A spraying drone's tank is filled through a wide neck, and its closure must seal against sloshing pesticide yet open by a gloved hand. Measured down from the neck's mouth, the neck is 104.2 mm across and carries two right-hand turns of a trapezoidal thread, 108.2 mm over its crests with 6 mm pitch, its crest 1.6 mm wide and its flanks leaning 15°, between 6 and 18 mm; a retaining strap lies round it from 28.2 mm, and its other end is held on top of the closure by a 2.9 mm tapping screw through an eye 28 mm across. A rubber gasket, 85 x 105.8 x 2 mm, seals on the rim and must stay in the closure when it comes off, clear of a strainer flange 83 mm across and 1.5 mm high; we need 2,000 a year, used in sun and spray.

Polypropylene resists the spray liquids and moulds well in 2.5 mm walls. The grade must be black and UV-stabilised, since plain polypropylene turns brittle in the sun. An unscrewing core is hard to justify at 2,000 a year, so the cap is moulded on a plain core and its thread is cut on a lathe. The band that the thread is cut from and the outer wall above it are moulded about 5 mm thick, twice the other walls, and need a longer cooling time.

The skirt is 115 mm across and reaches 25 mm down, which covers the neck's thread and clears the strap by 3 mm. The thread's bore is 105 mm, 0.8 mm less than the gasket, so the gasket snaps in past the thread and comes away with the cap. Its seat is 105.2 mm wide, which squeezes the gasket by 0.6 mm and keeps it up and in the middle. In a seat wider than itself, the gasket could drop into the relief behind the thread once off the neck and slip 1.8 mm aside, while it clears the strainer's flange by only 1 mm. The squeeze also narrows the gasket's bore to about 84.3 mm, which still clears the flange by 0.7 mm all round. A ridge 0.5 mm high presses the gasket in a narrow ring, which seals with less hand torque than a flat face.

For grip, the top is a 92 mm dish with three spokes, 15 mm wide and about 8 mm high, that gloved fingers can push against. The spokes are hollow from below, which keeps the walls even. A hub in the middle takes the strap's screw. Six lobes round the skirt add grip. They start 0.1 mm outside its bore; set 0.4 mm further in, they would stand out by 0.3 mm inside its mouth and catch on the plain core.

The model, in build123d:

```python
"""Filler cap."""

import math
from build123d import *

PILOT, PILOT_DRAFT = 2.35, 0.55  # cored for 2.9 mm tapping screws
FILLER_D = 109
FILLER_PITCH = 6
CAP_D, CAP_TOP, CAP_SKIRT, CAP_WALL, CAP_HUB_D, SPOKE_W = 115, 14, 25, 2.5, 28, 15
SEAL_T = 2
RIDGE_H = 0.5
THREAD_H = 2
THREAD_PLAY = 0.4
THREAD_START = -6
THREAD_FLANK, THREAD_LAND, GROOVE_LAND, CAP_THREAD = 15, 1.6, 2, (-17, -5)  # lands of a neck's bead and a cap's groove; ends of the cap's thread
RELIEF_STEP, SEAT_CATCH = 1.6, 0.2  # the gasket's seat behind the relief: its depth, and how much wider it is than the thread's core; it grips the gasket
CUT = Mode.SUBTRACT
CENTRE = [(0, 0)]


def tan(degrees):
    return math.tan(math.radians(degrees))


def grid(size, x=0, y=0):
    return [(x + i * size[0] / 2, y + j * size[1] / 2) for i, j in ((1, -1), (1, 1), (-1, 1), (-1, -1))]


def oblong(width, length, radius, x=0, y=0):
    return [(*corner, radius) for corner in grid((width, length), x, y)]


def corners_of(points):
    """Each corner with the directions in and out of it, and its radius."""
    spots = [Vector(p[0], p[1]) for p in points]
    for k, point in enumerate(points):
        yield spots[k], (spots[k] - spots[k - 1]).normalized(), (spots[(k + 1) % len(spots)] - spots[k]).normalized(), sum(point[2:])


def inset(points, distance):
    """An anticlockwise outline moved inward."""
    moved = []
    for spot, before, after, radius in corners_of(points):
        spot += Vector(0, 0, 1).cross(before + after) * distance / (1 + before.dot(after))
        moved.append((spot.X, spot.Y, radius and max(radius - distance * math.copysign(1, before.cross(after).Z), 0.3)))
    return moved


def outline(points, plane=Plane.XY):
    """A sketch through corners (x, y) or (x, y, radius)."""
    ends = []
    with BuildLine() as line:
        for spot, before, after, radius in corners_of(points):
            reach = radius * tan(before.get_angle(after) / 2)
            ends.append((spot - before * reach, spot + after * reach))
            if radius:
                TangentArc(*ends[-1], tangent=before)
        for (_, start), (end, _) in zip(ends, ends[1:] + ends[:1]):
            Line(start, end)
    return plane * Face(line.wire())


def drafted(points, start, end, angle=1, mode=Mode.ADD, plane=Plane.XY):
    """An outline extruded from one height to another, narrowing by the draft angle."""
    narrow = inset(points, abs(end - start) * tan(angle))
    return loft([outline(points, plane.offset(start)), outline(narrow, plane.offset(end))], ruled=True, mode=mode)


def turned(points, plane=Plane.XY, mode=Mode.ADD):
    """A profile of (radius, height) revolved about the plane's normal."""
    section = outline(points, Plane(plane.origin, plane.x_dir, -plane.y_dir))
    return revolve(section, Axis(plane.origin, plane.z_dir), mode=mode)


def bosses(spots, diameter, start, end, angle=0, mode=Mode.ADD, plane=Plane.XY):
    """Round bosses from one height to another, narrowing by the draft angle."""
    height, radius = abs(end - start), diameter / 2
    feet = [Plane(plane.from_local_coords((x, y, start)), plane.x_dir, plane.z_dir * (end - start)) for x, y in spots]
    add([Solid.make_cone(radius, radius - height * tan(angle), height, foot) if angle else Solid.make_cylinder(radius, height, foot) for foot in feet], mode=mode)


def holes(spots, diameter, start, end, angle=0, plane=Plane.XY):
    bosses(spots, diameter, start, end, angle, CUT, plane)


def neck_radius(cap_bore):
    return cap_bore / 2 - THREAD_H - THREAD_PLAY


def thread_turns(radius, land, pitch, start, turns):
    """Right-hand turns of the trapezoid that has its land at this radius."""
    depth = THREAD_H + 0.5
    foot = land / 2 + depth * tan(THREAD_FLANK)
    with BuildPart() as bead:
        with BuildLine():
            Helix(pitch, turns * pitch, radius, (0, 0, start))
        sweep(outline([(radius - depth, start - foot), (radius, start - land / 2), (radius, start + land / 2), (radius - depth, start + foot)], Plane.XZ), is_frenet=True)
    return bead.part


GROOVE_START = THREAD_START + (GROOVE_LAND - THREAD_LAND) / 2 + THREAD_PLAY * tan(THREAD_FLANK)  # a tight cap bears on the bead from below


def cap_band(cap_bore, pitch, threaded):
    """The band inside a cap's skirt. Its thread is cut, for want of an unscrewing core"""
    bore, core, (mouth, end) = cap_bore / 2, cap_bore / 2 - THREAD_H, CAP_THREAD
    seat = core + SEAT_CATCH / 2
    with BuildPart() as band:
        if threaded:
            turned([(core, mouth), (bore + 1, mouth), (bore + 1, end), (core, end)])
            for turn in range(-3, 1):
                add(thread_turns(bore, GROOVE_LAND, pitch, GROOVE_START + turn * pitch, 1), mode=CUT)
            turned([(bore + 0.2, end), (bore + 1, end), (bore + 1, SEAL_T), (seat, SEAL_T), (seat, SEAL_T - RELIEF_STEP), (bore + 0.2, SEAL_T - RELIEF_STEP)])
        else:
            turned([(core - 0.2, mouth), (bore + 1, mouth), (bore + 1, SEAL_T), (core - 0.5, SEAL_T)])
    return band.part


def sealing_ridge(cap_bore):
    radius = neck_radius(cap_bore) - 5.6
    turned([(radius - 0.6, SEAL_T), (radius - 0.3, SEAL_T - RIDGE_H), (radius + 0.3, SEAL_T - RIDGE_H), (radius + 0.6, SEAL_T)])


threaded = True

bore, outside, dish = FILLER_D / 2, CAP_D / 2, 46
floor, core = SEAL_T + CAP_WALL, bore - THREAD_H - 0.5
with BuildPart() as cap:
    turned([(0, SEAL_T), (dish + CAP_WALL, SEAL_T), (dish + CAP_WALL + 0.4, CAP_TOP - CAP_WALL), (core - 0.2, CAP_TOP - CAP_WALL), (core, SEAL_T), (bore + 0.3, SEAL_T),
            (bore + 0.7, -CAP_SKIRT), (outside, -CAP_SKIRT), (outside - 1, CAP_TOP, 2), (dish + 0.4, CAP_TOP, 1), (dish, floor), (0, floor)])
    for angle in (90, 210, 330):  # grip spokes
        drafted(oblong(dish + 1.5, SPOKE_W, 0, x=(dish + 1.5) / 2), floor - 1, CAP_TOP - 1.2, 3, plane=Plane.XY.rotated((0, 0, angle)))
    bosses(CENTRE, CAP_HUB_D, CAP_TOP + 0.5, floor - 1, -3)
    for angle in (90, 210, 330):  # cored from below
        drafted(oblong(30, SPOKE_W - 2 * CAP_WALL, 1, x=30), SEAL_T, CAP_TOP - 1.2 - CAP_WALL, 3, CUT, Plane.XY.rotated((0, 0, angle)))
    holes(CENTRE, CAP_HUB_D - 4, SEAL_T, CAP_TOP - 2, 3)
    bosses(CENTRE, 6, SEAL_T + 1, CAP_TOP - 1, -1)
    holes(CENTRE, PILOT, CAP_TOP + 0.5, SEAL_T + 2.5, PILOT_DRAFT)
    for angle in range(0, 360, 60):  # lobes round the skirt, clear of its bore
        drafted(oblong(3, 12, 1.4, x=outside - 0.7), -CAP_SKIRT, CAP_TOP - 3, 1, plane=Plane.XY.rotated((0, 0, angle)))
    sealing_ridge(FILLER_D)
    add(cap_band(FILLER_D, FILLER_PITCH, threaded))

result = cap.part
```
